A 1 kW servo motor turns a robot's tool through a first gear pair. This is the small wheel on the motor's shaft. The motor's mounting face is z = 0.

- Shaft: 14 mm, shoulder at z = 6, end at z = 32, an M5 thread in its end. Its 5 × 5 × 14 key is centred at z = 20 and stands 2 mm proud.
- The mating gear has 72 teeth of module 1.5, 20° pressure angle, between z = 21 and 33. Centre distance 81 mm, reduction 2:1.
- Motor and wheel go in together through a 62 mm hole.
- Another gear's face lies at z = 42.
- 8.5 N·m at peak, both ways, up to 5,000 rpm, in grease.
- Flanks can't be ground after hardening; the pair may have 0.15 mm of backlash.
- 2,000 a year.

Ratio and centre distance fix 36 teeth. Their 57 mm tip circle passes the 62 mm hole with 2.5 mm all round.

The teeth run from z = 20 to 34, 1 mm past the mating gear at each end, so small axial errors cost no face width. The tooth force is 8.5 / 0.027 = 315 N. On 12 mm of face, with a form factor of 0.38, that bends the teeth at 46 MPa. Wear and speed matter more, so I take 16MnCr5, hobbed and case-hardened. Each tooth is thinned for half of the backlash, which leaves room for distortion. The bore is ground afterwards.

A 26 mm hub reaches back to the shaft's shoulder. The wheel ends 2 mm past the shaft, so a washer under the M5 screw clamps it against that shoulder. The key then carries 8.5 / 0.007 = 1.2 kN, about 67 MPa on its 9 mm straight flank.

The part in FreeCAD (millimetres):

```python
"""J6 pinion."""

import math

import FreeCAD as App
import Part
from FreeCAD import Vector


def polar(radius, angle):
    return radius * math.cos(math.radians(angle)), radius * math.sin(math.radians(angle))


KEYS = {14: (5, 5, 14, 3)}  # DIN 6885, by shaft: width, height, length, depth
LEAD_IN = 0.5  # at 45 degrees on every edge
BACKLASH = {1.5: 0.15}  # of a mesh, by module, half of it off each gear
module, teeth = 1.5, 36
tips = module * (teeth + 2)
hub, bore = 26, 14
start, shoulder, end = 6, 20, 34  # from the motor's face


def spin(outline):
    """Revolves an outline of (diameter, height) about the Z axis."""
    points = [Vector(d / 2, 0, z) for d, z in outline]
    face = Part.Face(Part.makePolygon(points + points[:1]))
    return face.revolve(Vector(0, 0, 0), Vector(0, 0, 1), 360)


def gap_sides(module, teeth, count):
    """Radius and half angle (degrees) of a tooth gap, from its root to past the tips: a 20 degree involute."""
    pitch = module * teeth / 2
    base, root = pitch * math.cos(math.radians(20)), pitch - 1.25 * module
    low, high = max(base, root + 0.3 * module), pitch + 1.1 * module

    def involute(radius):
        angle = math.acos(min(base / radius, 1))
        return math.tan(angle) - angle

    def half(radius):
        return math.degrees(math.pi / 2 / teeth + BACKLASH[module] / 4 / pitch + involute(radius) - involute(pitch))

    radii = [low + (high - low) * k / (count - 1) for k in range(count)]
    return [(root, 0.75 * half(low))] + [(radius, half(radius)) for radius in radii]


def tooth_gap(module, teeth, start, end):
    sides = [polar(*side) for side in gap_sides(module, teeth, 3)]
    upper = [Vector(x, y, start) for x, y in sides]
    lower = [Vector(x, -y, start) for x, y in sides]
    outline = [
        Part.LineSegment(upper[1], upper[0]),
        Part.LineSegment(upper[0], lower[0]),
        Part.LineSegment(lower[0], lower[1]),
        Part.Arc(lower[1], lower[2], lower[3]),
        Part.LineSegment(lower[3], upper[3]),
        Part.Arc(upper[3], upper[2], upper[1]),
    ]
    face = Part.Face(Part.Wire([piece.toShape() for piece in outline]))
    return face.extrude(Vector(0, 0, end - start))


def hub_depth(d):
    """From the axis to the roof of a hub's keyway."""
    return d / 2 + KEYS[d][1] - KEYS[d][3] + 0.3


def hub_keyway(d, start, end):
    width = KEYS[d][0]
    return Part.makeBox(hub_depth(d), width, end - start, Vector(0, -width / 2, start))


blank = spin([
    (hub - 2 * LEAD_IN, start),
    (hub, start + LEAD_IN),
    (hub, shoulder),
    (tips - 2 * LEAD_IN, shoulder),
    (tips, shoulder + LEAD_IN),
    (tips, end - LEAD_IN),
    (tips - 2 * LEAD_IN, end),
    (bore + 2 * LEAD_IN, end),
    (bore, end - LEAD_IN),
    (bore, start + LEAD_IN),
    (bore + 2 * LEAD_IN, start),
])

gap = tooth_gap(module, teeth, shoulder, end)
gaps = [gap.rotated(Vector(0, 0, 0), Vector(0, 0, 1), 360 * k / teeth) for k in range(teeth)]

wheel = blank.cut(gaps)
wheel = wheel.cut(hub_keyway(bore, start, end))

result = wheel.removeSplitter()
Part.show(result)
```
